- Holds the end of a robot's air-hose conduit beside an automatic tool changer, on the robot's side, so that tools can be put down freely.
- Datum: the tool axis and the robot's flange face; heights run toward the tool.
- It mounts on a flat, 94 mm from the axis and 68 mm wide, on the side of a round adapter that is 45 mm high.
- The changer, 198 mm across, follows above 45 mm. The tool's half leaves at 91 mm, with a 226 mm plate above it from 125 mm.
- The conduit's clamp has an M10 stud, 14 mm long. It belongs 185 mm sideways from the axis at 90 mm height, and points back over the flat's side.
- Tug from the conduit: allow 150 N in any direction.
- 400 a year.

The flat and the clamp's foot lie in one plane, so a flat plate does the job without a bend. It is 8 mm S235, laser-cut, tumbled and painted black.

The shape follows the changer. Up to 110 mm from the axis the plate stays below 43 mm, under the adapter's top. Only then does it climb to the clamp, and it ends at 106 mm, well outside the departing tool.

Two M8 screws, 38 mm apart at 25.5 mm height, hold it on the flat. The worst pull is square to the plate. At the outer screw hole 28 mm of height is left, so 150 N × 166 mm / (28 × 8² / 6) = 83 MPa, which S235 takes easily.

The M10 hole for the clamp is tapped straight into the plate. Eight millimetres give five turns of thread, so no nut is needed.

The part in CadQuery (millimetres):

```python
"""Hose bracket. Holds the conduit's end on the robot's side of the tool changer.

Drawn lying down: X runs sideways from the tool axis, Y is the height above the robot's flange face,
and Z runs outward from the adapter's flat, which lies at z = 0.
"""

import cadquery as cq

CLEAR = {3: 3.4, 4: 4.5, 5: 5.5, 6: 6.6, 8: 9, 10: 11, 12: 13.5, 16: 17.5, 20: 22, 24: 26}
ADAPTER = 45
PLATE = 8
HOLDER_AT = (185, 90)

HOSE_BRACKET_SCREWS = ((-19, ADAPTER / 2 + 3), (19, ADAPTER / 2 + 3))

x, z = HOLDER_AT

# A laser-cut plate
plate = (
    cq.Workplane("XY")
    .polyline([(-34, 6), (130, 6), (x + 16, z - 24), (x + 16, z + 16), (x - 16, z + 16), (110, 43), (-34, 43)])
    .close()
    .extrude(PLATE)
    .edges("|Z")
    .fillet(8)
)

# Screw holes, then the M10 thread for the conduit clamp
result = (
    plate.faces(">Z")
    .workplane(origin=(0, 0, PLATE))
    .pushPoints(HOSE_BRACKET_SCREWS)
    .hole(CLEAR[8])
    .faces(">Z")
    .workplane(origin=(0, 0, PLATE))
    .pushPoints([HOLDER_AT])
    .hole(10)
)
```
